Each of a stator's twelve slots needs its bare iron covered before the coils are wound, which makes 240,000 pieces a year.

The slot runs straight through a core 35 mm long, give or take 0.25. Measured from the motor's axis it starts at 40.2 mm, where it is 10.2 wide, and ends at 52, where it is 16.5 wide. Its corners are rounded by 0.5. It opens to the bore through a mouth 3 mm wide, which the winding needle must find clear.

The winding works at 220 V and up to 140 °C, and is soaked in resin afterwards. At least 2.5 mm of surface must part wire from iron at each end. A flat strip will later close the mouth from inside and needs something to lap. Every tenth of a millimetre here takes room from the copper.

Film takes the least room: 0.25 mm of PET, faced with aramid paper for the heat, cut on a steel-rule die and folded hot.

One piece runs the whole length and covers both sides and the floor. It then turns in along the front to form two lips, each about 3 mm wide. The lips stop 0.1 mm short of the mouth's edges, so the needle's way stays the full 3 mm, and the closing strip has a surface to lap.

The film is 41 mm long and stands 3 mm out of each end. With a core 0.25 mm too long, nearly 2.9 mm remains, still over the 2.5 asked.

It is folded to lie 0.05 mm off the iron, so it can be pushed in from the end. The inside bend radius is 0.5 mm, twice the film's thickness.

The part in build123d (millimetres):

```python
"""Slot liner. One film through the whole stack, for the slot that lies along X."""

import math
from build123d import *

SLOTS = 12
SHEET_T = 0.5
SHEETS = 70
TOOTH_W, SLOT_MOUTH, SLOT_FRONT, SLOT_BACK = 11, 3, 40.2, 52
FILM_T, FILM_R, FILM_PLAY = 0.25, 0.5, 0.05  # the film's thickness, inside bend radius and gap to the iron
LINER_OUT = 3
STACK_L = SHEETS * SHEET_T
LINER_L = STACK_L + 2 * LINER_OUT


def tan(degrees):
    return math.tan(math.radians(degrees))


def strip(path, radius, thickness):
    """The section of a folded film, from its middle line and its inside bend radius."""
    with BuildSketch() as film:
        with BuildLine():
            FilletPolyline(*path, radius=radius + thickness / 2)
        trace(line_width=thickness)
    return film.sketch


def slot_half_width(u, inset=0):
    """Half the width of a slot, u from the axis along its middle line; the teeth have parallel sides."""
    return u * tan(180 / SLOTS) - (TOOTH_W / 2 + inset) / math.cos(math.pi / SLOTS)


def slot_room(inset):
    """A slot's four corners, so far inside the iron."""
    front, back = SLOT_FRONT + inset, SLOT_BACK - inset
    half = [(front, -slot_half_width(front, inset)), (back, -slot_half_width(back, inset))]
    return half + [(u, -v) for u, v in half[::-1]]


def liner_path():
    """The film's middle line, from one lip at the slot's mouth round to the other."""
    corners, lip = slot_room(FILM_PLAY + FILM_T / 2), SLOT_MOUTH / 2 + 2 * FILM_PLAY
    return [(corners[0][0], -lip), *corners, (corners[0][0], lip)]


with BuildPart() as liner:
    extrude(strip(liner_path(), FILM_R, FILM_T), LINER_L / 2, both=True)

result = liner.part
```
